The nose of a robot vacuum rests on one swivelling caster. Design the fork that holds its wheel; 300,000 a year.

Datum: the swivel axis at floor level.
- The chassis has a round pocket of 46 mm, open from 11 mm above the floor at its sides, with its roof at 32 mm.
- A shoulder screw hangs through the roof: journal 5 mm, ending 29.5 mm above the floor, then 5 mm of M3 thread.
- The wheel is 24 mm in diameter and 14 mm wide, and turns on a 3 x 24 mm pin that the fork must grip; the pin is knurled to 3.03 mm over 4 mm at one end.

The fork turns endlessly. The robot crosses door sills of up to 15 mm at any heading of the caster; ahead of the pocket a ramp on the chassis hands the sill over about 18 mm up. Allow 35 N on the wheel, with hair, grit and water about.

A plain fork would catch a 15 mm sill, so the fork's underside becomes part of the ramp. It is a cone of 35 degrees, 17 mm above the floor at its rim, and the same at any heading. Two cheeks beside the wheel carry the slope down to 3.5 mm in front and rise more steeply behind; a sill met sideways must first turn the fork.

PA6-GF30 takes the knocks and holds the pin. It is injection moulded, and two side pins core the axle's holes.

The fork is 44 mm across, about 1 mm clear of the pocket. The wheel trails the swivel by 6 mm, which lets it follow and still fit inside that circle. It has 0.2 to 0.4 mm at each side and at least 0.9 mm around it.

Bosses 4.6 mm long hold the pin at each end; 17.5 N on 3 x 4.6 mm is only 1.3 MPa. On top, a 5.05 mm recess centres the screw's journal above a hole for a threaded brass insert.

CAD program (OpenSCAD, mm):

```openscad
// Caster fork.

$fn = 144;

THIN = 1.6;
DRAFT = 1;
STEEP = 0.6;  // draft of tall walls
PIVOT_D = 5;
PIVOT_SINK = 2.5;
INSERT = [4, 4];
CASTER_TRAIL = 6;
CASTER_WHEEL_R = 12;
CASTER_WHEEL_W = 14;
CASTER_R = 22;
CASTER_ROOF = 32;
CASTER_PIN = [3, 24];
SKID_FOOT = [2.4, 3.5];
SKID_ANGLE = 35;
eps = 0.1;

// Sketch (y, z), depth +x.
module across() {
    rotate([90, 0, 90]) children();
}

// Moves to depth start and points +z towards end.
module towards(start, end) {
    translate([0, 0, start]) mirror([0, 0, end < start ? 1 : 0]) children();
}

// A round boss, pin or core that has its diameter at depth start.
module peg(at, diameter, start, end, draft = DRAFT) {
    length = abs(end - start);
    translate([at[0], at[1], 0])
        towards(start, end)
            cylinder(h = length, r1 = diameter / 2, r2 = diameter / 2 - length * tan(draft));
}

// A block that has its full size at depth start; it narrows by the draft on the way to end.
module slab(x0, x1, y0, y1, start, end, draft = DRAFT, radius = 0) {
    length = abs(end - start);
    inset = length * tan(draft);
    size = [x1 - x0, y1 - y0];
    towards(start, end)
        if (radius > 0)
            hull()
                for (x = [x0 + radius, x1 - radius], y = [y0 + radius, y1 - radius])
                    translate([x, y, 0])
                        cylinder(h = length, r1 = radius, r2 = radius - inset);
        else
            translate([(x0 + x1) / 2, (y0 + y1) / 2, 0])
                linear_extrude(height = length, scale = [1 - 2 * inset / size[0], 1 - 2 * inset / size[1]])
                    square(size, center = true);
}

// A profile of (radius, z) turned about the upright axis.
module revolved(profile) {
    rotate_extrude() polygon(profile);
}

// It centres a pivot's journal, over the insert on which the shoulder is drawn tight.
module pivot_seat(at, top) {
    floor_z = top - PIVOT_SINK;
    peg(at, PIVOT_D + 0.05, floor_z, top + eps, 0);
    peg(at, INSERT[0], top, floor_z - INSERT[1] - 1.5, 0);
}

// (radius, z) on the cone of the fork's underside.
function on_skid(radius, above = 0) =
    [radius, SKID_FOOT[1] + (radius - SKID_FOOT[0]) * tan(SKID_ANGLE) + above];

module under_skid(above) {
    revolved([on_skid(8, above), on_skid(30, above), [30, 0], [8, 0]]);
}

half = CASTER_WHEEL_W / 2 + 0.4;
axle = [-CASTER_TRAIL, CASTER_WHEEL_R];
rear = axle[0] - CASTER_WHEEL_R - 1;
front = axle[0] + CASTER_WHEEL_R + 1;
roof = 2 * CASTER_WHEEL_R + 1.5;
skid = [
    on_skid(CASTER_R - 3),
    SKID_FOOT,
    [2 * axle[0] - SKID_FOOT[0] + 3, SKID_FOOT[1]],
    [3 - CASTER_R, 16],
    [3 - CASTER_R, 20],
    [CASTER_R - 3, 20]
];

module dish() {
    difference() {
        union() {
            revolved([[0, on_skid(9)[1]], on_skid(9), on_skid(CASTER_R - 0.1), [CASTER_R, 23], [0, 23]]);
            intersection() {
                across() translate([0, 0, -20]) linear_extrude(height = 40) polygon(skid);
                slab(-half - 2.7, half + 2.7, -30, 30, 20, 3);
            }
        }
        revolved([
            [0, on_skid(8.5, 2.3)[1]],
            on_skid(8.5, 2.3),
            on_skid(CASTER_R - 1.7, 2.3),
            [CASTER_R - 1.5, 23],
            [CASTER_R - 1.5, 23 + eps],
            [0, 23 + eps]
        ]);
    }
}

module tower() {
    difference() {
        union() {
            slab(-half - THIN, half + THIN, rear - THIN, front + THIN, 9, roof + THIN, DRAFT, 2.5);
            slab(-CASTER_PIN[1] / 2, CASTER_PIN[1] / 2, axle[0] - 3.3, axle[0] + 3.3, 9, axle[1] + 3.5);
        }
        under_skid(1);
    }
}

module fork() {
    difference() {
        union() {
            dish();
            peg([0, 0], 9, roof + 1, CASTER_ROOF - 0.05);
            tower();
        }
        slab(-half, half, rear, front, 3, roof, STEEP, 1);
        pivot_seat([0, 0], CASTER_ROOF - 0.05);
        across() peg(axle, CASTER_PIN[0], -CASTER_R, CASTER_R, 0);
    }
}

fork();
```
